Inside a robot's hull, one deck carries about 1 kg of electronics above the battery and drive motors. It rests on two ledges with M4 threads, which are welded in and may stand 1 mm out of place; from the hull's centre, as (x, y) in mm, these are at (−25, 218), (140, 218), (25, −218) and (−140, −218).

Cased units on M4 ear screws: computer at (88, 170), screws 112 apart in x; network switch (−8, 165), 76 in y; radio (−8, 62), 84 in y; converter (8, −80), 76 in y; contactor (−105, −170), 56 in x; fuse (−10, −180), 62 in x. Circuit boards on M3 pillars: (88, 52), pattern 110 × 100, and (−90, −68), pattern 106 × 82. A cable pillar, M4, stands at (−10, 5.5).

Two motors pass 10 mm above the deck, at x −110 to −50 for y 45 to 240, and turned half round at the other end. The battery's strap lies 5 mm below the deck. We need 20 a year, and units must come out from above.

Under each motor there is only 10 mm of height, too little for any unit, so the plate is simply left out there. What remains is two rectangles of 194 × 248 mm, one turned half round, that overlap in the middle. Each reaches one ledge and is held there by two M4 screws. The welded ledges can be 1 mm out, and the usual 4.5 mm holes would let a screw shift by only 0.25 mm each way. These four holes are therefore 6 mm, which gives 1 mm each way, and wide washers of 12 × 1 mm cover them under the heads. To make up for the washers, the screws here are M4 × 10; the battery's strap doesn't reach under the ledges.

Flat 3 mm 5052 is laser-cut with all its holes in one go and needs no bending. Nobody can hold a nut under the deck once it is in the hull, so the threads are clinch nuts pressed in from below. There are 13 of M4, in 5.4 mm holes, and 8 of M3, in 4.2 mm holes. Every unit then unscrews from above. Through a 2 mm ear, an M4 × 8 screw ends 3 mm below the plate and 2 mm above the battery's strap, so no longer one may be used for the units.

Large windows under the two boards and the computer save mass. They are 26 mm shorter and 20 mm narrower than what stands over them, which leaves metal round the fixing holes.

CAD program (OpenSCAD, mm):

```openscad
/* Tray. */

$fn = 96;

BULKHEAD_Y = 232;
TRAY_T = 3;
TRAY_X = [-40, 154];
TRAY_Y = [-20, 228];
TRAY_R = 6;
TRAY_SCREWS = [for (x = [-25, 140]) [x, BULKHEAD_Y - 14]];
TRAY_HOLE_D = 6;  // M4 under wide washers floats by 1 each way, for the welded ledges
EAR = 6;
CLINCH_HOLE_M3 = 4.2;
CLINCH_HOLE_M4 = 5.4;
COMPUTER = [100, 72];
COMPUTER_AT = [88, 170];
ON_TRAY = [  // length, [x, y], turned by
    [COMPUTER[0], COMPUTER_AT, 0],  // Computer
    [64, [-8, 165], 90],            // Network switch
    [72, [-8, 62], 90],             // Radio
    [64, [8, -80], 90],             // Converter
    [44, [-105, -170], 0],          // Contactor
    [50, [-10, -180], 0],           // Fuse holder
];
LOOM_AT = [-10, -12];
LOOM_D = 16;
CLIP_WALL = 2.5;
CLIP_REACH = 7;
BOARD_MARGIN = 5;
CONTROL_BOARD = [120, 110];
CONTROL_AT = [88, 52];
POWER_BOARD = [116, 92];
POWER_AT = [-90, -68];

module board_holes(size) {
    for (i = [-1, 1], j = [-1, 1])
        translate([i * (size[0] / 2 - BOARD_MARGIN), j * (size[1] / 2 - BOARD_MARGIN)])
            circle(d = CLINCH_HOLE_M3);
}

module unit_ears(length) {
    for (i = [-1, 1])
        translate([i * (length / 2 + EAR), 0])
            circle(d = CLINCH_HOLE_M4);
}

// The tray's clinch nuts by size.
module tray_nuts() {
    for (unit = ON_TRAY)
        translate(unit[1]) rotate(unit[2]) unit_ears(unit[0]);
    translate(LOOM_AT + [0, LOOM_D / 2 + CLIP_WALL + CLIP_REACH])
        circle(d = CLINCH_HOLE_M4);
    translate(CONTROL_AT) board_holes(CONTROL_BOARD);
    translate(POWER_AT) board_holes(POWER_BOARD);
}

module window(size) {
    offset(r = 10)
        square([size[0] - 26 - 20, size[1] - 20 - 20], center = true);
}

module outline() {
    // rounds the outer and the inner corners
    offset(r = -TRAY_R) offset(r = 2 * TRAY_R) offset(delta = -TRAY_R)
        for (turn = [0, 180])
            rotate(turn)
                translate([TRAY_X[0], TRAY_Y[0]])
                    square([TRAY_X[1] - TRAY_X[0], TRAY_Y[1] - TRAY_Y[0]]);
}

module tray() {
    linear_extrude(TRAY_T)
        difference() {
            outline();
            translate(CONTROL_AT) window(CONTROL_BOARD);
            translate(POWER_AT) window(POWER_BOARD);
            translate(COMPUTER_AT) window(COMPUTER);
            for (turn = [0, 180], p = TRAY_SCREWS)
                rotate(turn) translate(p) circle(d = TRAY_HOLE_D);
            tray_nuts();
        }
}

tray();
```
